Sixty of these a year level a 450 kg test table, one in each of its three feet, by raising or lowering a steel pad at least 1.5 mm from mid-position and staying put under about 2 kN. The piece slides along a steel chamber 92.2 mm long and 37 mm wide with 6.5 mm corner radii, driven by a captive M12 screw whose axis is 14 mm above the chamber's floor and whose head takes the last 12 mm at one end. The pad straddles it with a slot 24.4 mm wide, takes its slope from this piece, and leaves it 30 mm of height above the floor.

A shallow wedge turns the screw's travel into fine lift and holds by friction. At 6° it lies below the friction angle of about 8.5° for a coefficient of 0.15, so the load cannot drive it back.

It is 44 mm long, which leaves 18 mm of travel each way: 18 × tan 6° = 1.9 mm of lift or drop. The width of 24 mm fits the pad's slot and runs between the chamber's round corners, right up to the end wall. The height is 26.5 mm in the middle and about 24.2 mm at the thin end, so at least 4 mm of metal stays over the M12 thread.

Under 2 kN the sloping face sees only 2,000 / (44 × 24) = 1.9 MPa. Cast iron slides on steel without seizing and taps cleanly, so the piece is milled from continuous-cast bar, with one sloping cut and one through thread.

The model, in build123d:

```python
"""Wedge."""

from build123d import *

FOOT_H = 40
FOOT_SCREW = 12
CHAMBER_W = 37
CHAMBER_R = 6.5
CHAMBER_FLOOR = 6
WEDGE_L = 44
WEDGE_H = 26.5
WEDGE_ANGLE = 6
WEDGE_W = CHAMBER_W - 2 * CHAMBER_R  # it runs between the chamber's round corners, right up to the end wall
UP = (Align.CENTER, Align.CENTER, Align.MIN)
TO_RIGHT = Plane.YZ.location  # z outward, y up


def station(z):
    return Pos(0, 0, z)


def hole_form(*outline):
    """What a drill, tap or countersink takes out: (diameter, z) from the mouth down."""
    points = [(0, 0, outline[0][1])] + [(d / 2, 0, z) for d, z in outline]
    if outline[-1][0]:
        points.append((0, 0, outline[-1][1]))
    return Solid.revolve(Face(Wire.make_polygon(points)), 360, Axis.Z)


def through_hole(d, depth):
    add(hole_form((d, 0), (d, -depth)), mode=Mode.SUBTRACT)


with BuildPart() as wedge:
    Box(WEDGE_L, WEDGE_W, FOOT_H, align=UP)
    split(bisect_by=Plane(station(WEDGE_H) * Rot(0, -WEDGE_ANGLE, 0)), keep=Keep.BOTTOM)
    with Locations(Pos(WEDGE_L / 2, 0, FOOT_H / 2 - CHAMBER_FLOOR) * TO_RIGHT):
        through_hole(FOOT_SCREW, WEDGE_L)

result = wedge.part
```
